We need the outer shell of the drums that a pallet conveyor's belts run on.

The belt is 204 mm wide and wraps half round the drum, with 2.2 kN in each run and up to 95 N·m of drive torque. A passing pallet presses down on the drum with up to 600 kg. Over the shell goes 3 mm of rubber lagging, and the outside of that must measure 85 mm. Inside, two 6.35 mm steel discs of 69.6 mm diameter, centred 95 mm to each side of the middle, are welded to the shell and to a 32 mm shaft.

The drum turns between two steel flanks 216.5 mm apart, and can float 2.1 mm each way on its bearings. It must never rub on them. The belt has no guides at its edges and has to keep to the middle by itself. Each robot takes four, so 1,000 a year.

Welding the discs in will distort any shell, so its outside has to be finished afterwards. I start from drawn 80 x 5 mm S235 tube. The discs fit its 70 mm bore as it comes, and once the drum is welded the outside is trued to 79 mm. With the lagging that makes 85.

Strength doesn't decide the wall. The belt's 4.4 kN and the pallet's 5.9 kN act square to each other, 7.4 kN together. Over the 190 mm between the discs that gives 175 N·m, under 10 MPa.

The same turning adds the crown that steers the belt. The middle 98 mm is cylindrical, and the last 55 mm at each end taper by 0.5 mm in radius. The lagging follows this shape.

At 208 mm long, the shell is 2 mm wider than the belt at each edge and stands 4.2 mm from each flank, twice the float.

The model, in build123d:

```python
"""Drum shell."""

from build123d import *

DRUM_D = 85
DRUM_L = 208
DRUM_BORE = 70
LAGGING_T = 3  # friction 0.35: with 2.2 kN of pretension in each run a drum passes 2.2 kN, and the belt bears 16.2 N/mm
SHELL_D = DRUM_D - 2 * LAGGING_T
CROWN, CROWN_L = 0.5, 55  # the drums' ends taper, which centres the belts


def turned(*points):
    """Half section (radius, z) of a round piece."""
    with BuildSketch(Plane.XZ, mode=Mode.PRIVATE) as section:
        Polygon(*points, align=None)
    return section.sketch


def crowned(d):
    """A drum's surface, from one end to the other."""
    r, half = d / 2, DRUM_L / 2
    return [(r - CROWN, -half), (r, CROWN_L - half), (r, half - CROWN_L), (r - CROWN, half)]


with BuildPart() as shell:
    revolve(turned((DRUM_BORE / 2, -DRUM_L / 2), *crowned(SHELL_D), (DRUM_BORE / 2, DRUM_L / 2)), Axis.Z)

result = shell.part
```
